A hand clamp is closed by a pair of torsion springs, one of each hand; this is the left-hand one.

- **Place:** round a 14.3 mm sleeve on the pivot, between the clamp's middle and a lever ear 19.1 mm from it.
- **Levers:** their plates face each other 11.2 mm above and below the pivot axis, flat where the legs press, to 19 mm behind it. The leg near the middle pushes one plate and the leg near the ear pushes the other. That second plate is flat only to 16.8 mm from the middle.
- **Torque:** at least 0.8 N m per spring with the clamp closed. After 25.7° more, at the handle stop, no more than 1.8 N m.

It is opened many times a day, wiped with ethanol and splashed with solvent. 4,000 a year of this hand.

The torque may little more than double over 25.7°, so the spring must be soft and wound well up beforehand. It is coiled from stainless 301 spring wire and stress-relieved.

- **Wire and coil:** 2.7 mm wire on an 18.6 mm mean diameter. The coil is 21.3 mm outside, which just fits between the plates, and 15.9 inside, clear of the sleeve.
- **Turns:** about 5.5, for some 26.4 N mm per degree. Wound 36° it gives 0.95 N m, and at the stop 1.63 N m.
- **Pitch:** 2.8 mm leaves 0.1 mm between turns, so they do not rub hard. It puts the outer leg 16.7 mm from the middle, still on the flat.
- **Legs:** 18 mm long and straight, lying almost flat on the plates.
- **Free shape:** the model shows the spring in the closed clamp, already wound 36°, with its legs spread 7.5°. It must be coiled with them spread 43.5°, which makes 5.38 turns on an 18.9 mm mean diameter. Coiled as drawn, it would not press on the closed clamp at all.

Opening winds the coil tighter. At the stop the wire bears 32 × 1,630 / (π × 2.7³) = 840 MPa, and about 950 at its inner side; life is to be tested.

The model, in CadQuery:

```python
"""Spring as it sits in the closed clamp, already wound 36 degrees. Free, its legs spread 43.5 degrees, not the 7.5 drawn."""

from math import asin, atan2, cos, degrees, hypot, radians, sin
import cadquery as cq

BASE_FLANGE = 11.5
MEMBRANE = 0.15
MEMBRANE_SQUEEZE = 0.02
SEAT_DEPTH = 0.8
FUNNEL_FLANGE = 9
HEEL_R = 60
UPPER_TOE, UPPER_LIFT, UPPER_HEEL = 1.5, 3, -43
LOWER_TOE, LOWER_HEEL = 2.5, -33
STACK = BASE_FLANGE - SEAT_DEPTH + MEMBRANE - MEMBRANE_SQUEEZE + FUNNEL_FLANGE
HEEL_SAG = HEEL_R * (1 / cos(radians(UPPER_LIFT / 2)) - 1)
JAW = (
    STACK - HEEL_SAG - UPPER_HEEL * sin(radians(UPPER_TOE)) - LOWER_HEEL * sin(radians(LOWER_TOE))
) / (cos(radians(UPPER_TOE)) + cos(radians(LOWER_TOE)))
WIRE = 2.7
COIL_R = 9.3
COIL_PITCH = 2.8
COILS = 5
LEG = 18
LEG_TILT = degrees(asin(JAW / hypot(LEG, COIL_R + WIRE / 2)) - atan2(COIL_R + WIRE / 2, LEG))
WRAP = 360 * COILS + 180 - 2 * LEG_TILT - UPPER_TOE - LOWER_TOE
COIL_LENGTH = COIL_PITCH * WRAP / 360

coil = cq.Wire.makeHelix(COIL_PITCH, COIL_LENGTH, COIL_R, lefthand=True)
spring = (
    cq.Workplane(cq.Plane(origin=(COIL_R, 0, 0), normal=coil.tangentAt(0)))
    .circle(WIRE / 2)
    .sweep(cq.Workplane(obj=coil), isFrenet=True)
)
for end in spring.faces("%PLANE").vals():
    normal = end.normalAt()
    direction = cq.Vector(normal.x, normal.y, 0).normalized()
    spring = spring.union(cq.Workplane(obj=cq.Solid.extrudeLinear(end, direction * LEG)))

result = spring
```
